The right wing of our hand-launched foam plane needs an end piece, glued on. It finishes the wing, and it is where the plane leans on the grass after landing.

Datum: x aft from the nose, y outboard from the centre plane, z up from the wing's flat underside. The wing ends at y 577 mm, with its leading edge at x 334 and trailing edge at x 600, about 25 mm thick. Its end has a socket, open at the top: 90 mm long around x 425, 22 mm deep, floor at z 11.

On the ground the plane rests on its keel's two skids, at x 214, z −57 and at x 419, z −43, and on your piece. The control linkage at x 460, y 291 hangs to z −18 and must stay off the ground. All-up mass is 1.41 kg. Stay within y 875. We need 5,000 a year of this hand.

A glued end piece that meets grass should be light and give a little, so I mould it from EPO beads, like a bumper. The mould halves part along its edges.

A tongue 22 mm long drops into the wing's socket from above. It locates the tip and adds glued area beyond the bare end face, which leans 0.6° so that it leaves the mould.

Underneath, a rib at y 636 reaches about 12 mm below the wing. On its two skids the plane sits tail down, so under the keel the ground rises by 14 mm in 205 mm toward the tail. The rib touches first near x 550, where it reaches z −11 and the ground under the keel's line is at −57 + 336 × 14 / 205, about z −34. Leaning onto the rib tilts the plane by (34 − 11) / 636, about 2°. At the linkage the ground is then at −57 + 246 × 14 / 205 + 291 × 23 / 636, about z −30, which leaves 12 mm. The rib ramps up gently on its inboard side and steps back on the outboard side.

Further out the tip sweeps back and turns up to about z 40, which lifts its thin end well clear of the grass. It ends at y 775, 100 mm inside the limit.

The part in CadQuery (millimetres):

```python
"""Right tip. Here x runs forward from the nose, so places aft are negative; z is as in the brief.
The tip is built as a left one, at positive y, and mirrored at the end, so the right tip lies at negative y."""

import math
import cadquery as cq

DRAFT = 2  # of foam pockets
SCARF = 0.6  # lean of the faces where two foam mouldings meet
ABOVE, BELOW = 70, -75  # pockets run out to these heights
HALF_SPAN, LENGTH = 775, 683
JOINT_Y, TIP_Y = 150, 577
ROOT_LEAD, ROOT_TRAIL = -144, -474
LEAD_SWEEP, TRAIL_SWEEP = 24, 16.5
LEAD_Z, TRAIL_Z = 5.5, 6.5
ROOT_CROWN, OUTER_CROWN, WING_BELLY = 24, 19, 5.2  # above and below the chord
EDGE = 3.2  # thickness of the trailing edges
STATIONS = (0.025, 0.1, 0.22, 0.38, 0.56, 0.73, 0.87, 0.95, 1)  # parts of the chord at which a section has its heights
FOIL_UP = (0.31, 0.7, 0.98, 1, 0.77, 0.45, 0.19, 0.07, 0)  # reflexed
FOIL_DOWN = (0.65, 1, 1.03, 1, 1, 0.97, 0.8, 0.35, 0)
KEY_X, KEY_W, KEY_L, KEY_Z = -425, 90, 22, 11  # the tip's tongue


def lead_x(y):
    return ROOT_LEAD - (y - JOINT_Y) * math.tan(math.radians(LEAD_SWEEP))


def trail_x(y):
    return ROOT_TRAIL - (y - JOINT_Y) * math.tan(math.radians(TRAIL_SWEEP))


def foil(y, lead, trail, lead_z, trail_z, crown, belly):
    """A row of the wing: its station, both edges, and the heights of its top and its underside."""
    chord = [lead_z + (trail_z - lead_z) * f for f in STATIONS]
    top = [z + crown * up + EDGE / 2 * f for z, up, f in zip(chord, FOIL_UP, STATIONS)]
    under = [z - belly * down - EDGE / 2 * f for z, down, f in zip(chord, FOIL_DOWN, STATIONS)]
    return (y, lead, trail, lead_z, *top, *under)


def wing_row(y):
    crown = ROOT_CROWN + (OUTER_CROWN - ROOT_CROWN) * (y - JOINT_Y) / (TIP_Y - JOINT_Y)
    return foil(y, lead_x(y), trail_x(y), LEAD_Z, TRAIL_Z, crown, WING_BELLY)


TIP_ROWS = [
    wing_row(TIP_Y - KEY_L - 4), wing_row(TIP_Y), wing_row(604), wing_row(610),
    foil(630, -359.5, -616.5, 5.5, 6.8, 18.3, 15.5),  # the skid rib at the tip's foot: a ramp inboard, a step outboard
    foil(636, -363, -618.5, 5.7, 7, 18.2, 17),
    foil(645, -368.5, -621.5, 6, 7.5, 18, 9.5),
    foil(652, -373.5, -624, 6, 8, 17.6, 9),
    foil(680, -395, -638, 9, 13, 15, 9),
    foil(705, -422, -652, 12.5, 18, 12, 9),
    foil(726, -452, -664, 16.5, 24, 10, 6),
    foil(745, -488, -675, 22.5, 30, 8, 4),
    foil(760, -525, -682, 29, 35, 6, 3),
    foil(766, -549, -LENGTH, 32, 37.5, 4.5, 2.2),
    foil(771, -579, -681, 34.8, 39.3, 3.2, 2),
    foil(HALF_SPAN, -622, -670, 37.5, 40.5, 2, 2)]


def outline(row):
    """One section: a top and an underside that leave the leading edge upright, and a blunt trailing edge."""
    y, lead, trail, lead_z, *heights = row
    sides = []
    for side in (heights[:len(STATIONS)], heights[len(STATIONS):]):
        points = [cq.Vector(lead, y, lead_z),
                  *(cq.Vector(lead + (trail - lead) * f, y, z) for f, z in zip(STATIONS, side))]
        ways = [cq.Vector(0, 0, side[0] - lead_z), (points[-1] - points[-2]) * 0.8]
        sides.append(cq.Edge.makeSpline(points, tangents=ways, parameters=list(range(len(points))), scale=False))
    return cq.Wire.assembleEdges([sides[0], cq.Edge.makeLine(sides[0].endPoint(), sides[1].endPoint()), sides[1]])


def even(rows, count):
    """Rows at even steps, on curves that pass through the given ones and never overshoot them."""
    steps = [math.hypot(b[0] - a[0], max(abs(b[1] - a[1]), abs(b[2] - a[2])) / 2) for a, b in zip(rows, rows[1:])]
    rates = [[(v - u) / h for u, v in zip(a, b)] for a, b, h in zip(rows, rows[1:], steps)]
    slopes = [rates[0], *([2 * p * q / (p + q) if p * q > 0 else 0 for p, q in zip(a, b)] for a, b in zip(rates, rates[1:])), rates[-1]]
    out = []
    for i in range(count):
        s, k = i * sum(steps) / (count - 1), 0
        while k < len(steps) - 1 and s > steps[k]:
            s, k = s - steps[k], k + 1
        t, h = s / steps[k], steps[k]
        out.append([(1 + 2 * t) * (1 - t) ** 2 * a + t * (1 - t) ** 2 * h * p + t * t * (3 - 2 * t) * b + t * t * (t - 1) * h * q
                    for a, b, p, q in zip(rows[k], rows[k + 1], slopes[k], slopes[k + 1])])
    return out


def skin(rows):
    return cq.Workplane(obj=cq.Solid.makeLoft([outline(row) for row in rows]))


TIP_LOFT = even(TIP_ROWS, 60)


def beyond(y, way, opens):
    """All that lies past a joint face at y; the face leans so that the mould leaves upward (1) or downward (-1)."""
    lean = -way * opens * math.tan(math.radians(SCARF))
    low, high = (-20, ABOVE) if opens > 0 else (BELOW, 45)
    return (
        cq.Workplane("YZ", origin=(-100, 0, 0))
        .polyline([(y + lean * low, low), (y + way * 90, low), (y + way * 90, high), (y + lean * high, high)])
        .close()
        .extrude(-560)
    )


def tongue():
    """Round at the corners, and wider upward from its floor."""
    return (
        cq.Workplane("XY", origin=(KEY_X, TIP_Y + (20 - KEY_L) / 2, KEY_Z))
        .placeSketch(cq.Sketch().rect(KEY_W, KEY_L + 20).vertices().fillet(5))
        .extrude(ABOVE - KEY_Z, taper=-DRAFT)
    )


left_tip = skin(TIP_LOFT).cut(beyond(TIP_Y, -1, -1).cut(tongue()))

result = left_tip.mirror("XZ")
```
